- Connects a robot joint's reducer to the neighbouring arm piece.
- Datum: the contact face with that piece, z toward the reducer.
- Arm piece: 118 mm across, 84 mm recess 3 mm deep, eight M5 threads on a 104 mm circle at 30° and 60° either side of the x axis, 3 mm dowel at 180° standing 4 mm proud.
- Reducer output: face at z 10.5, 90 mm across, 66 mm bore 2 mm deep, twelve M4 threads 9 mm deep on a 73 mm circle from 15°.
- A 19 mm cable tube is held on the axis from z 5.5 to 12.
- The joint's housing, also 118 mm across, begins at z 12.8. The M5 threads are blind, so their bolts can only be tightened from the housing's side.
- Torque and tilt up to 200 N m.
- Trainees part this connection with hand tools.
- 120 a year.

The rim is 7.5 mm thick, so only 5.3 mm remains before the housing. No M5 bolt long enough can be inserted there. The bolts therefore go into the arm piece first, and this flange has eight keyholes: 10.5 mm eyes pass the heads and washers, and a 13° twist brings 5.5 mm slots under them. A matching slot takes the dowel, and a radial M3 screw shuts it.

Each bolt pulls about 9 kN on some 41 mm² of washer, or 220 MPa. That is close to the yield of 6061 (about 275 MPa), so I use 7075-T6. Washer seats 1 mm deep give the heads room to stand off.

The part is round, so it is turned, and keyholes and holes are milled. An 83.96 mm pilot centres it on the arm piece and a 65.96 mm one in the reducer. The M4 heads sit in counterbores 4.5 mm deep, below the pilot's face. The tube's bore is 18.96 mm, a press fit.

The part in FreeCAD (millimetres):

```python
"""Large output flange, drawn in the joint's frame: its contact face with the arm piece lies at z = -78.5."""

import math
import FreeCAD as App
import Part
from FreeCAD import Vector

Z = Vector(0, 0, 1)
CLEAR = {3: 3.4, 4: 4.5, 5: 5.5, 6: 6.6, 8: 9, 10: 11}
SLIP = 0.04
PRESS = 0.04


class LARGE:
    """A joint module. z runs along its axis toward the cover, x along its branch."""
    r = 59  # barrel and branch
    out = -78.5  # the output flange's face
    flange = 7.5  # thickness of a bolted flange
    bolt = (5, 20)  # flange bolts
    bolt_r = 52
    pilot_r = 42
    gear_z = (-68, -62, -30, -13)  # its output face, its ring's two faces, its input shaft's end
    dish = 6  # depth of the output flange's hollow
    output_r = 45
    output_screw = (4, 16)
    output_screw_r = 36.5
    tube_r = 9.5  # cable tube


BOLT_ANGLES = (30, 60, 120, 150, 210, 240, 300, 330)
BOLT_WASHERS, KEYHOLE_TURN = {3: (7, 0.5), 5: (10, 1)}, 13  # on the flanges' bolts; the twist that hooks a flange under them
KEEPER = (3, 6)  # the set screw that shuts the dowel's slot
GEAR_SCREWS = 12  # in the ring, and as many in the output
PILOT = 2.5
DOWEL = 3


def half_section(*corners):
    """A face to revolve about z, through corners (r, z); a third number chamfers the corner."""
    points = []
    for k, (r, z, *edge) in enumerate(corners):
        here = Vector(r, 0, z)
        if edge:
            for other in (corners[k - 1], corners[(k + 1) % len(corners)]):
                points.append(here + (Vector(other[0], 0, other[1]) - here).normalize() * edge[0])
        else:
            points.append(here)
    return Part.Face(Part.makePolygon(points + points[:1]))


def polar(r, angles, z=0):
    return [Vector(r * math.cos(math.radians(a)), r * math.sin(math.radians(a)), z) for a in angles]


def gear_circle(r, z):
    return polar(r, [(k + 0.5) * 360 / GEAR_SCREWS for k in range(GEAR_SCREWS)], z)


def keyhole_eye(j):
    return BOLT_WASHERS[j.bolt[0]][0] + 0.5


def twist_slot(j, angle, width, depth, eye=0):
    """The way that a bolt or dowel at this angle takes through a flange while that is twisted home."""
    half, turn = App.Rotation(Z, KEYHOLE_TURN / 2), App.Rotation(Z, KEYHOLE_TURN)
    inner, outer = Vector(j.bolt_r - width / 2, 0, 0), Vector(j.bolt_r + width / 2, 0, 0)
    inner_end, outer_end = turn.multVec(inner), turn.multVec(outer)
    arcs = [Part.Arc(inner, Vector(j.bolt_r, -width / 2, 0), outer),
            Part.Arc(outer, half.multVec(outer), outer_end),
            Part.Arc(outer_end, turn.multVec(Vector(j.bolt_r, width / 2, 0)), inner_end),
            Part.Arc(inner_end, half.multVec(inner), inner)]
    slot = Part.Face(Part.Wire([arc.toShape() for arc in arcs])).extrude(Vector(0, 0, depth))
    if eye:
        centre = turn.multVec(Vector(j.bolt_r, 0, 0))
        slot = slot.fuse(Part.makeCylinder(eye / 2, depth, centre)).removeSplitter()
    return slot.rotated(Vector(0, 0, 0), Z, angle)


def keyhole(j, angle):
    return twist_slot(j, angle, CLEAR[j.bolt[0]], j.flange, keyhole_eye(j))


def washer_seat(j, angle):
    return twist_slot(j, angle, keyhole_eye(j) + 0.5, BOLT_WASHERS[j.bolt[0]][1])


def dowel_slot(j):
    return twist_slot(j, 180, DOWEL + 0.1, j.flange)


def keeper_hole(j):
    """On the keeper screw's axis, which passes just behind the dowel."""
    behind = math.degrees(math.asin(((DOWEL + KEEPER[0]) / 2 + 0.1) / j.bolt_r))
    hole = Part.makeCylinder(KEEPER[0] / 2, 10, Vector(j.bolt_r, 0, min(3, j.flange / 2)), Vector(1, 0, 0))
    return hole.rotated(Vector(0, 0, 0), Z, 180 + behind)


def twist_cuts(j):
    """What is cut from a bolted flange, whose face is z = 0: keyholes, the dowel's slot and the keeper's thread."""
    return [keyhole(j, angle) for angle in BOLT_ANGLES] + [dowel_slot(j), keeper_hole(j)]


def make_output_flange(j):
    face, low, rim = j.gear_z[0], j.out - PILOT, j.out + j.flange
    pilot, hub, seat = j.pilot_r - SLIP / 2, j.output_r - 12 - SLIP / 2, j.tube_r - PRESS / 2
    d, floor = j.output_screw[0], low + j.dish
    hollow = j.output_screw_r - 0.75 * d - 3
    section = half_section((j.tube_r - 1.5, floor, 1), (hollow - 1, floor), (hollow, low),
                           (pilot, low, 0.5), (pilot, j.out), (j.r, j.out, 0.4), (j.r, rim, 0.4),
                           (j.output_r, rim), (j.output_r, face, 0.4), (hub, face), (hub, face + 1.5, 0.4), (seat, face + 1.5, 0.5),
                           (seat, floor + 2), (j.tube_r - 1.5, floor + 2))
    flange = section.revolve(Vector(0, 0, 0), Z, 360)
    flange = flange.cut([tool.translated(Vector(0, 0, j.out)) for tool in twist_cuts(j)])

    # sunk washers leave the heads room to stand off
    sunk = Vector(0, 0, rim - BOLT_WASHERS[j.bolt[0]][1])
    flange = flange.cut([washer_seat(j, angle).translated(sunk) for angle in BOLT_ANGLES])

    places = gear_circle(j.output_screw_r, low)
    flange = flange.cut([Part.makeCylinder(CLEAR[d] / 2, face - low, p) for p in places])
    flange = flange.cut([Part.makeCylinder(0.75 * d + 1, d + 0.5, p) for p in places])
    return flange.removeSplitter()


result = make_output_flange(LARGE)
Part.show(result)
```
